This is the work surface of a folding welding table. It is screwed to a welded steel frame and gets replaced when worn. Positions are from its centre, x along the length.

- Takes fixture tools with 15.9 mm shanks at 50.8 mm centres.
- An 800 x 500 mm job must leave whole holes free all round it.
- The frame's outer faces are at x = ±422.4 and y = ±270 mm; clamps need at least 30 mm of free edge beyond them.
- Fourteen M6 countersunk screws (90 degree heads, 11 mm across) hold it at (0, ±254), (±355.6, ±254), (±406.4, ±203.2), (0, ±152.4) and (-304.8, ±101.6). No head may stand proud.
- Carries 1,560 N on the middle 200 x 200 mm, over the frame.
- Conducts welding current from its surface; meets spatter in a dry shop.
- Mass below 18 kg.
- 2,000 a year.

The job size sets the grid. Seventeen columns or eleven rows would leave the outer holes partly under an 800 x 500 mm frame, so there are 18 x 12 holes of 16 mm. Half a pitch of margin gives 914.4 x 609.6 mm and 34.8 mm of edge beyond the frame.

Every screw sits midway between four fixture holes, so its countersink keeps about 22 mm of steel to the nearest one. The countersink is 12.2 mm across and 2.8 mm deep. In 3.8 mm plate that leaves a 1 mm land under the head; 2.8 mm plate would leave a knife edge.

The plate is S355, laser cut, then countersunk. It weighs about 15.3 kg. It is oiled and not painted, because the return clamp needs bare steel. The rim is broken 0.3 mm on both faces for the hands, and the corners have a 10 mm radius.

CAD program (build123d, mm):

```python
"""Top plate."""

from build123d import *

TOP_L, TOP_W, TOP_T, TOP_R = 914.4, 609.6, 3.8, 10
EDGE_BREAK = 0.3  # round the rim, on both faces
GRID, COLUMNS, ROWS, FIXTURE_D = 50.8, 18, 12, 16
M6_CLEAR = 6.6
M6_SINK = 12.2
SIDE_Y, SIDE_SCREWS = 5 * GRID, (-7 * GRID, 0, 7 * GRID)
END_X, END_SCREWS = 8 * GRID, (-4 * GRID, 4 * GRID)
BRACE_X, BRACE_SCREWS = 0, (-3 * GRID, 3 * GRID)
BRACKET_X, BRACKET_SCREWS = -6 * GRID, (-2 * GRID, 2 * GRID)
FLANGE_SCREWS = ([(x, side * SIDE_Y) for side in (-1, 1) for x in SIDE_SCREWS]
                 + [(side * END_X, y) for side in (-1, 1) for y in END_SCREWS] + [(BRACE_X, y) for y in BRACE_SCREWS])
TUBE_SCREWS = [(BRACKET_X, y) for y in BRACKET_SCREWS]
SCREWS = FLANGE_SCREWS + TUBE_SCREWS

with BuildPart() as plate:
    with BuildSketch():
        RectangleRounded(TOP_L, TOP_W, TOP_R)
    extrude(amount=TOP_T)
    chamfer(plate.edges().filter_by(Plane.XY), EDGE_BREAK)
    with GridLocations(GRID, GRID, COLUMNS, ROWS):
        Hole(FIXTURE_D / 2)
    with Locations([(x, y, TOP_T) for x, y in SCREWS]):
        CounterSinkHole(M6_CLEAR / 2, M6_SINK / 2, counter_sink_angle=90)

result = plate.part
```
